Sixteen magnets of 7.3 g are bonded round a motor's rotor, and something must keep them on if a bond lets go or a magnet chips. The magnets' crowns reach 44.3 mm diameter and fill a length of 48 mm; their centres of mass run at about 20 mm radius. A 2 mm thick ring of 44.4 mm diameter closes each end, and the rings' outer faces are 52 mm apart.

The rotor turns at up to 5000 rpm in a stator bore of 46 mm, and at least 0.45 mm must stay free on each side. Whatever goes here lies in the magnetic path, so it may not short neighbouring poles, and it should take as little of the gap as it can. Magnets reach 110 °C. The yearly need is 30,000.

The gap is worth more than strength here, so the load comes first. At 5000 rpm the magnets pull outward with 0.117 kg x 524² x 0.020 m = 640 N, spread over π x 44.6 x 48 mm, or 0.095 MPa. A wall of 0.2 mm then carries 0.095 x 22.3 / 0.2 = 11 MPa, very little for stainless steel.

So a thin drawn tube of 304 will do, cut to 52 mm so that it ends flush with both end rings. Ordinary steel would lead flux from pole to pole; 304, annealed after drawing, is close to non-magnetic. The thin wall also limits eddy currents.

The outside is 45 mm, which leaves 0.5 mm to the stator. The bore of 44.6 mm leaves 0.1 mm a side over the end rings and 0.15 mm over the magnets, room for adhesive. In that room the sleeve could set 0.1 mm off centre and leave only 0.4 mm to the stator, so a fixture must hold it central within 0.05 mm while the adhesive cures. Tube of 45 x 0.2 mm is not a stock size, so it is drawn to order. A saw's teeth would catch in so thin a wall; a laser cuts it to length, with no tooling of its own.

The model, in FreeCAD:

```python
"""Magnet sleeve."""

import FreeCAD as App
import Part
from FreeCAD import Vector

STATOR_Z = 23.5
STACK_L = 48
SLEEVE_D, SLEEVE_T = 45, 0.2
BALANCE_T = 2
COLLAR_END_Z = STATOR_Z - BALANCE_T
CORE_END_Z = STATOR_Z + STACK_L + BALANCE_T
d = SLEEVE_D
bore_d = SLEEVE_D - 2 * SLEEVE_T
height = CORE_END_Z - COLLAR_END_Z

sleeve = Part.makeCylinder(d / 2, height)
bore = Part.makeCylinder(bore_d / 2, height)

result = sleeve.cut(bore)
Part.show(result)
```
